Seal the joint between the two aluminium housings of an outdoor actuator's gear case, against grease inside and water jets outside; 4,000 a year. Measured from the screw axis, the joint's outline has flats at y = ±39.8 mm, a half round of 39.8 mm radius about x = 75.5, and a nose of 38.8 mm radius about the axis, with tangent bevels running to corners at x = -27.8. The walls are 3 mm thick. M5 screws pass at (±23, ±33) and (109, 0) in 12 mm bosses, with 7 mm dowels round those at (-23, 33) and (109, 0). M4 screws pass at (42, -30) and (72, 30) in bosses 9.5 mm wide that join the wall. The clamped joint must settle at 0.75 mm, because gear shafts with 0.2 mm of end play at each end run between the housings.

The joint has to seal and also keep a known height, so a soft rubber sheet is out: its squeeze would eat into the shafts' end play. I use hard, nitrile-bonded fibre card, 0.8 mm thick, which closes to 0.75 mm under the screws.

It is die cut in one stroke. The outer edge lies 0.1 mm inside the case. The play at the dowels lets the gasket shift by 0.2 mm, so at worst it stands 0.1 mm proud on one side, which does the seal no harm. The inner edge lies 3.2 mm from the case outline, which covers the 3 mm wall with a little over, and it swells round every boss by 0.6 mm. The band is therefore 3.1 mm wide along the wall. It is narrowest at the dowel at (109, 0), where 2.5 mm is left outside the hole, but there the screw through the dowel presses it hardest.

M5 holes are 5.5 mm and M4 holes 4.5 mm. The two at the dowels are 7.4 mm, so the gasket drops over them and is located before the case closes.

The model, in CadQuery:

```python
"""Housing gasket."""

from math import acos, atan2, cos, degrees, hypot, radians, sin
import cadquery as cq


def polar(radius, angle, centre=(0, 0)):
    return centre[0] + radius * cos(radians(angle)), centre[1] + radius * sin(radians(angle))


def heading(a, b):
    return degrees(atan2(b[1] - a[1], b[0] - a[0]))


SPAN = 75.5  # screw to motor
CASE_R, NOSE_R, BEVEL_X = 39.8, 38.8, -27.8
WALL = 3
GASKET_T = 0.8
CASE_SCREWS = [(-23, -33), (23, -33), (-23, 33), (23, 33), (109, 0)]
CASE_BOSS_D = 12
DOWELS = [CASE_SCREWS[2], CASE_SCREWS[4]]  # hollow, round two of the screws
DOWEL_D = 7
GASKET_SCREW_HOLE, GASKET_DOWEL_HOLE = 5.5, DOWEL_D + 0.4  # ISO 273 for M5; the gasket drops over both dowels
GASKET_WALL, GASKET_GROW = WALL + 0.2, 0.6  # its inner edge, along the wall and round the screw bosses
HOUSING_SCREWS = [(42, -30), (72, 30)]  # M4: hold the two housings together while the M5 screws are out
HOUSING_BOSS_D = 9.5


def case_outline(inset=0):
    """Half round at the motor's end, bevelled at the tube's."""
    half, nose = CASE_R - inset, NOSE_R - inset
    touch = heading((0, 0), (BEVEL_X, CASE_R)) + degrees(acos(NOSE_R / hypot(BEVEL_X, CASE_R)))
    corner = (nose - half * sin(radians(touch))) / cos(radians(touch))
    return (
        cq.Workplane("XY")
        .moveTo(*polar(nose, -touch))
        .lineTo(corner, -half)
        .lineTo(SPAN, -half)
        .threePointArc((SPAN + half, 0), (SPAN, half))
        .lineTo(corner, half)
        .lineTo(*polar(nose, touch))
        .threePointArc((-nose, 0), polar(nose, -touch))
        .close()
        .extrude(GASKET_T)
        .edges("|Z")
        .filter(lambda e: abs(e.Center().x - corner) < 0.01)
        .fillet(2.5)
    )


def case_pocket(wall=WALL, grow=0):
    """The room inside the wall and the screw bosses."""
    room = case_outline(wall)
    smooth = [e.Center() for e in room.edges("|Z").vals()]
    on_wall = cq.Compound.makeCompound(room.faces("not |Z").vals())

    pocket = room.cut(
        cq.Workplane("XY").pushPoints(CASE_SCREWS).circle(CASE_BOSS_D / 2 + grow).extrude(GASKET_T)
    )
    for x, y in HOUSING_SCREWS:
        width = HOUSING_BOSS_D + 2 * grow
        pocket = pocket.cut(
            cq.Workplane("XY").center(x, 1.25 * y).slot2D(abs(y) / 2 + width, width, 90).extrude(GASKET_T)
        )
    return (
        pocket.edges("|Z")
        .filter(
            lambda e: on_wall.distance(e) < 0.01
            and all((e.Center() - s).Length > 0.01 for s in smooth)
        )
        .fillet(2.8)
    )


result = (
    case_outline(0.1)
    .cut(case_pocket(GASKET_WALL, GASKET_GROW))
    .faces(">Z")
    .workplane(origin=(0, 0, GASKET_T))
    .pushPoints(CASE_SCREWS)
    .hole(GASKET_SCREW_HOLE)
    .pushPoints(DOWELS)
    .hole(GASKET_DOWEL_HOLE)
    .pushPoints(HOUSING_SCREWS)
    .hole(4.5)
)
```
